Each rotor of a spray drone sits on a two-part arm. This is the fixed inner part, between the body and the fold. Distances x run along the arm's axis from the aircraft's centre.

- Body socket: x 63 to 170 mm. It fits a round section of 41 mm with four flats, 38 mm across, and bears on the flats, with 0.1 mm of play across them. Three M3 screws enter from above and three from below, at x 80, 112 and 144.
- Hinge socket: x 312 to 371 mm, same section, with 0.2 mm of play across the flats. Eight M3 screws, one on each flat at x 322 and 351.
- Between the sockets, a rubber collar, a mast clamp and a hose clip grip the same outside.
- Power leads pass through; keep a 31 mm round way.
- Load: 150 N upward at x 824.
- Spray, fertiliser and daily rinsing.
- 24,000 a year.

The section is the same from end to end, so it is extruded. But an extrusion holds 38 mm only to about 0.3 mm either way, which is too coarse for the sockets' play. So the profile is ordered with 0.4 mm extra on each flat, and with its round 41 mm at most. Each arm is sawn to 308 mm, its flats are milled to 38 mm, +0/−0.05, and it is drilled and tapped in a jig.

The wall goes where the screws are. Behind the flats it is 3 mm, six turns of M3 thread; at the rounded corners it is 1.5 mm, which saves weight. The bore is then 32 mm across its own flats and passes the 31 mm cable way.

The worst section is at the outermost body screws, x 144. There the rotor gives at most 150 × 0.68 = 102 N m. Through a pair of tapped holes the section modulus is about 2,370 mm³, so the stress is 43 MPa, far below the yield of 6061-T6. That leaves room for the stress peaks at the holes.

Fertiliser pits bare aluminium, soonest round the stainless screws and under the wet collar. So the arm is anodised 15 µm thick and sealed, after tapping. About half of the film stands proud of the metal. That adds 0.015 mm across the flats, and the body socket keeps at least 0.085 mm of its play. In a thread it takes 0.03 mm off the pitch diameter. The threads are cut to 6G, which gives 0.02 mm, and standard 6g screws give another 0.02 mm, so they still go in. They are set in a threadlocker that cures on passive metals, which also keeps the wet out where they scratch the film.

The model, in OpenSCAD:

```openscad
// Inner arm, anodised after tapping; its sizes are without the film.

$fn = 96;
eps = 0.01;

ROOT_SCREWS = [80, 112, 144];
ARM_ROOT = 63;
FOLD_X = 378;
PROFILE_D = 41;
PROFILE_AF = 38;
PROFILE_BORE = 38;
PROFILE_BORE_AF = 32;
HINGE_STOP = -7;
HINGE_SCREWS = [-56, -27];

// Extrudes a section from x0 to x1; its x, y, z are y, z, x.
module along_x(x0, x1) {
    translate([x0, 0, 0])
        rotate([90, 0, 90])
            linear_extrude(height = x1 - x0)
                children();
}

// The inner arm's section: round with four flats.
module profile(d = PROFILE_D, across_flats = PROFILE_AF) {
    intersection() {
        circle(d = d);
        square(across_flats, center = true);
    }
}

ARM_TAPS = concat(
    [for (angle = [0, 180], x = ROOT_SCREWS) [x, angle]],
    [for (angle = [0, 90, 180, 270], x = HINGE_SCREWS) [FOLD_X + x, angle]]
);

module arm() {
    difference() {
        along_x(ARM_ROOT, FOLD_X + HINGE_STOP)
            profile();
        along_x(ARM_ROOT - eps, FOLD_X)
            profile(PROFILE_BORE, PROFILE_BORE_AF);
        for (tap = ARM_TAPS)
            rotate([tap[1], 0, 0])
                translate([tap[0], 0, 12])
                    cylinder(d = 3, h = 10);
    }
}

arm();
```
